A drone's arm folds by hand through 108 degrees on two short coaxial pivots, one at each side of an 11 mm slot that must keep at least 9 mm free for wires. Going outward from the slot's face, each pivot passes an aluminium ear 3.5 mm thick with an 8.00 mm hole, a 0.5 mm friction washer, a fork cheek 2.45 mm thick with an 8.1 mm hole, and a disc spring that must be held at 1.05 mm high by the head of an M5 × 8 screw, where it pushes with 790 N. With the arm locked, full rotor thrust puts up to 1.6 kN across the pivot between ear and cheek; spray mist reaches it, and 1,800 are needed a year.

The stack adds up to 3.5 + 0.5 + 2.45 + 1.05 = 7.5 mm, and that is the shank's length. The screw's head seats on the pin's end, so the spring's height comes from a turned length and not from how hard someone tightens.

The shank is 8.03 mm: a press fit in the ear, and a running fit in the cheek. It goes in from the slot, and an 11 mm flange takes the spring's pull, 790 N over 45 mm² or 18 MPa. The flange is only 0.8 mm thick, so two of them leave 9.4 mm for the wires, and its outer edge is chamfered on their side.

An M5 thread runs right through. That leaves 31 mm² of steel, and 1.6 kN shears it at 52 MPa. I turn it from 303 stainless bar, which machines well and stands the mist.

The part in FreeCAD (millimetres):

```python
"""Fold pin. Pressed into an ear from inside. Its screw seats on its end, which sets the disc spring's height"""

import FreeCAD as App
import Part
from FreeCAD import Vector

FOLD_PIN_D = 8.03
FOLD_PIN_L, FOLD_PIN_FLANGE = 7.5, (11, 0.8)
Z = Vector(0, 0, 1)


def turned(profile):
    """Revolves the half section [(radius, distance along Z), ...] about Z."""
    points = [Vector(x, 0, z) for x, z in profile]
    face = Part.Face(Part.makePolygon(points + points[:1]))
    return face.revolve(Vector(0, 0, 0), Z, 360)


r, flange, thick = FOLD_PIN_D / 2, FOLD_PIN_FLANGE[0] / 2, FOLD_PIN_FLANGE[1]
pin = turned([(2.5, -thick), (flange - 0.4, -thick), (flange, 0.4 - thick), (flange, 0), (r, 0), (r, FOLD_PIN_L - 0.3), (r - 0.3, FOLD_PIN_L), (2.5, FOLD_PIN_L)])  # M5

result = pin
Part.show(result)
```
